- Pivot for one side of a demonstration arm's elbow, which is posed by hand and held by friction.
- Stack, in mm outward from the underside of the post's head: plastic ear 0 to 3; nylon washer to 3.5; cuff arm to 5.7; steel thrust washer to 6.5; three disc springs to 8.0; then a cap washer under an M3 × 8 screw.
- Ear and cuff arm have 5.12 mm bores; the disc springs have 5.2 mm. The thrust washer's hole is 5.15 mm across and 4.35 between flats.
- The ear has a pocket for the head, 9.6 across and 7.6 between flats, 1 deep.
- The cuff turns 120°. Neither thrust washer nor screw may turn with it.
- The screw sets 190 N in the springs and must have travel left to retighten.
- Dry indoor use; 20 a year.

Everything here is round about one axis except two pairs of flats, so I turn it from 303 stainless bar, which cuts freely and doesn't rust, and mill the flats afterwards.

The barrel is 5 mm and runs in the 5.12 mm bores. It is 7.1 mm long and so ends 0.9 mm short of the cap washer. The screw therefore bears on the springs and not on the post's end, and can be turned down further as the plastic wears.

The head is 9 mm across and 1 mm thick, with flats at 7 mm that the ear's pocket holds. At the other end, flats 4.2 mm apart run back 2.3 mm, past both faces of the thrust washer, and key it.

An M3 thread goes right through. Between thread and flats 0.6 mm is left; that section has about 11 mm², so 190 N gives 17 MPa.

CAD program (OpenSCAD, mm):

```openscad
// Elbow post. Binding post with a flatted head and a flatted end, tapped through for the screw that sets the friction.
// Z = 0 is the underside of the head, and outward is -Z. POST_IN and POST_OUT are measured from the middle of the elbow

$fn = 96;

POST_D = 5;
POST_HEAD_D = 9;
POST_HEAD_T = 1;
POST_IN = 31;
POST_OUT = 38.1;
POST_THREAD = 3;
POST_FLATS = 7;
POST_LEAD = 0.3;
POST_KEY = 4.2;  // the flats that hold the thrust washer
POST_KEY_L = 2.3;

POST_L = POST_OUT - POST_IN;
eps = 0.01;

module shank() {
    rotate_extrude()
        polygon([
            [0, -POST_L],
            [POST_D / 2 - POST_LEAD, -POST_L],
            [POST_D / 2, -POST_L + POST_LEAD],
            [POST_D / 2, eps],
            [0, eps]
        ]);
}

module head() {
    linear_extrude(POST_HEAD_T)
        intersection() {
            circle(d = POST_HEAD_D);
            square([2 * POST_HEAD_D, POST_FLATS], center = true);
        }
}

module key_cut() {
    translate([0, 0, -POST_L - eps])
        linear_extrude(POST_KEY_L + eps)
            difference() {
                circle(r = POST_D);
                square([3 * POST_D, POST_KEY], center = true);
            }
}

difference() {
    union() {
        shank();
        head();
    }
    key_cut();
    translate([0, 0, -POST_L - eps])
        cylinder(d = POST_THREAD, h = POST_L + POST_HEAD_T + 2 * eps);
}
```
